One servo closes both jaws of a small gripper. Its crank pushes and pulls each jaw through a rod, which is this part.

1. Crank pin: 17 mm from the crank's centre.
2. Jaw pin: slides on a straight line through the crank's centre, from 32 mm (closed) to 43 mm (open) away from it.
3. Over that stroke the crank arm should stay between 45 and 90 degrees from the line, so that the grip is even.
4. Both pins are shoulder screws that turn in the crank and in the jaw's lug. Their M3 threads, 3 mm long, must be held in the rod. The crank and the lug are 3.8 mm thick and both lie on the same side of the rod, 0.1 mm from it.
5. Force along the rod: 7 N in use, 50 N if the servo stalls.
6. Both rods must be equally long, or the jaws close off centre.
7. Two a year.

The angle limits set the length. With the crank at 90 degrees and the jaw closed, the rod would be √(32² + 17²) = 36.2 mm. With the crank at 45 degrees and the jaw open, it would be 33.2 mm. I take 35 mm between pins, which keeps the crank between about 51 and 85 degrees.

The threads sit in the rod, so it must be metal: printed threads would wear loose. A 3 mm plate of 6061-T6 gives M3 six turns and matches the screws' thread length.

It is a plain bar with round ends, 7.5 mm wide. Beside a thread 4.5 x 3 = 13.5 mm² is left, and a stalled servo pulls 50 / 13.5 = 4 MPa. The pull acts in the middle of the crank and the lug, 1.5 + 0.1 + 1.9 = 3.5 mm from the rod's own middle, so it also bends the rod: 50 x 3.5 = 175 Nmm on 4.5 x 3² / 6 = 6.75 mm³ adds 26 MPa. Together that is 30 MPa, and 6061-T6 yields at about 240 MPa.

The outline is laser-cut, and the two holes are drilled and tapped. Both rods are drilled to the same spacing, which keeps the jaws centred.

CAD program (build123d, mm):

```python
"""Jaw link."""

from functools import cache
from build123d import *

UP = (0, 0, 1)
DOWN = (0, 0, -1)
HANGING = (Align.CENTER, Align.CENTER, Align.MAX)


def at(point, z=UP, x=None):
    """A place whose z axis, and x axis if given, point those ways."""
    return Location(Plane(point, x_dir=x, z_dir=z))


def level(points, z, way=UP):
    return [at((x, y, z), way) for x, y in points]


CLEAR = {2: 2.4, 2.5: 2.9, 3: 3.4, 4: 4.5}
SINK = {2: 4.6, 3: 6.8, 4: 9.1}
LEAD_IN = 0.4
DOWEL_TIGHT = 2.98
DOWEL_SLIP = 3.05
PLATE_T = 3
LINK_L = 35
LINK_HOLES = {("tapped", 3): [(0, 0), (LINK_L, 0)]}


def bore(places, d, depth):
    """Holes that go in against each place's z axis."""
    with Locations(*places):
        Cylinder(d / 2, depth, align=HANGING, mode=Mode.SUBTRACT)


def mouth(places, d, size=LEAD_IN):
    with Locations(*places):
        Cone(d / 2, d / 2 + size, size, align=HANGING, mode=Mode.SUBTRACT)


def sunk(places, m, depth):
    """Clearance holes for ISO 10642 heads."""
    bore(places, CLEAR[m], depth)
    mouth(places, CLEAR[m], (SINK[m] - CLEAR[m]) / 2)


def plate_holes(holes, t):
    for (kind, m), points in holes.items():
        if kind == "sunk":
            sunk(level(points, 0, DOWN), m, t)
        elif kind == "flush":
            sunk(level(points, t), m, t)
        else:
            bore(level(points, t), {"tapped": m, "tight": DOWEL_TIGHT, "slip": DOWEL_SLIP}.get(kind) or CLEAR[m], t)


@cache
def make_jaw_link():
    with BuildPart() as link:
        with BuildSketch():
            with Locations((LINK_L / 2, 0)):
                SlotCenterToCenter(LINK_L, 7.5)
        extrude(amount=PLATE_T)
        plate_holes(LINK_HOLES, PLATE_T)
    return link.part


result = make_jaw_link()
```
